When a robot's shoulder overruns its forward limit, a lug on the swinging arm must be caught softly. This part sits between the lug and a fixed abutment. All radii are from the shoulder axis, and angles run from the abutment's face.

- The pad lies in a shallow cast pocket with a floor of 152 mm radius, 73 mm wide, 3 mm deep and 24.6° long, ending at the abutment.
- The arm's round hub, of 135 mm radius, turns inside it and must not rub.
- The lug reaches out to 146 mm radius and narrows from 79 mm wide at the hub to about 41 mm at its crest. In normal work its front comes to 24.5° from the abutment and must not touch the pad.
- One hit brings 235 J. The lug must stop within 25 mm, with no more than 25 kN.
- Solvent mist and thinner reach the place.
- One per robot, 300 a year.

A spring that takes 235 J within 25 mm and 25 kN has to use most of both. I aim for 22 mm at 22 kN, since ½ × 22 × 22 = 242 J. That calls for a stiff, tough rubber: polyurethane of 95 Shore A. The force is an estimate, to be tested along with its resistance to thinner.

The pad is pressed along its length. It spans 24°, which is 60 mm at mid-thickness, so 22 mm is 36% of it. That length also leaves half a degree before the lug in normal work.

It is 15 mm thick, from 152 down to 137 mm radius. The hub runs 2 mm away, so a squeezed pad cannot buckle out of its pocket. The lug's crest overlaps the pad's end by 9 mm. At 70 mm wide it has 1.5 mm to spare on each side of the pocket.

A plain curved block is enough, cut to its curve by water jet from 70 mm plate and bonded in. A laser would char the polyurethane and give off poisonous fumes. A flat block this stiff is too hard to curve by hand, and would keep pulling at its bond. No mould is needed.

The model, in build123d:

```python
"""Stop pad, drawn in its place on the robot: x forward, y to the left, z up.

The origin is on the robot's upright turning axis, level with the underside of its base. The shoulder axis lies at x 230, z 522.
Angles about it run from straight up toward the front; the abutment's face is at 254.5.
"""

import math
from build123d import *

SHOULDER_X, SHOULDER_Z = 230, 522
STOP_PAD_T = 15
STOP_PAD_Y = (-33, 37)
STOP_PAD_ANGLES = (230.5, 254.5)
SWING_R = 152


def axle(y=0, x=0, z=0):
    """Plane with (z, x) that looks to the robot's left."""
    return Plane((x, y, z), (0, 0, 1), (0, 1, 0))


Z = Vector(0, 0, 1)
DRUM_AXIS = axle(0, SHOULDER_X, SHOULDER_Z)


def outline(plane, points, inset=0):
    """Sketch of a polygon with rounded corners, its sides moved in by inset."""
    tips = [Vector(p[0], p[1]) for p in points]
    sense = math.copysign(1, sum(a.cross(b).Z for a, b in zip(tips, tips[1:] + tips[:1])))
    bends = []
    for before, tip, after, point in zip(tips[-1:] + tips, tips, tips[1:] + tips[:1], points):
        u, v = (tip - before).normalized(), (after - tip).normalized()
        angle = math.atan2(u.cross(v).Z, u.dot(v)) * sense
        tip += Z.cross(u + v) * (sense * inset / (1 + u.dot(v)))
        if len(point) == 2:
            bends.append([tip])
            continue
        radius = max(point[2] - inset * math.copysign(1, angle), min(point[2], 3))
        run, rise = radius * math.tan(abs(angle) / 2), radius / math.cos(angle / 2) - radius
        bends.append([tip - u * run, tip + (v - u).normalized() * rise, tip + v * run])
    edges = []
    for bend, following in zip(bends, bends[1:] + bends[:1]):
        if len(bend) == 3:
            edges.append(Edge.make_three_point_arc(*bend))
        edges.append(Edge.make_line(bend[-1], following[0]))
    with BuildSketch(plane) as sketch:
        add(Face(Wire(edges)))
    return sketch.sketch


def swept_round(plane, section, angles, mode=Mode.ADD):
    """Revolves a section of (radius, height) about the plane's normal, between two angles."""
    start = Plane(plane.location * Rot(0, 0, angles[0]) * Rot(90, 0, 0))
    revolve(outline(start, section), Axis(plane.origin, plane.z_dir), angles[1] - angles[0], mode=mode)


def sector(plane, radii, heights, angles, mode=Mode.ADD):
    swept_round(plane, [(radii[0], heights[0]), (radii[1], heights[0]), (radii[1], heights[1]), (radii[0], heights[1])], angles, mode)


def around_stop_pad(radii, margin, mode=Mode.ADD):
    """A sector that reaches beyond the forward pad's sides and free end."""
    sector(DRUM_AXIS, radii, (STOP_PAD_Y[0] - margin, STOP_PAD_Y[1] + margin), (STOP_PAD_ANGLES[0] - math.degrees(margin / SWING_R), STOP_PAD_ANGLES[1]), mode)


with BuildPart() as pad:
    around_stop_pad((SWING_R - STOP_PAD_T, SWING_R), 0)

result = pad.part
```
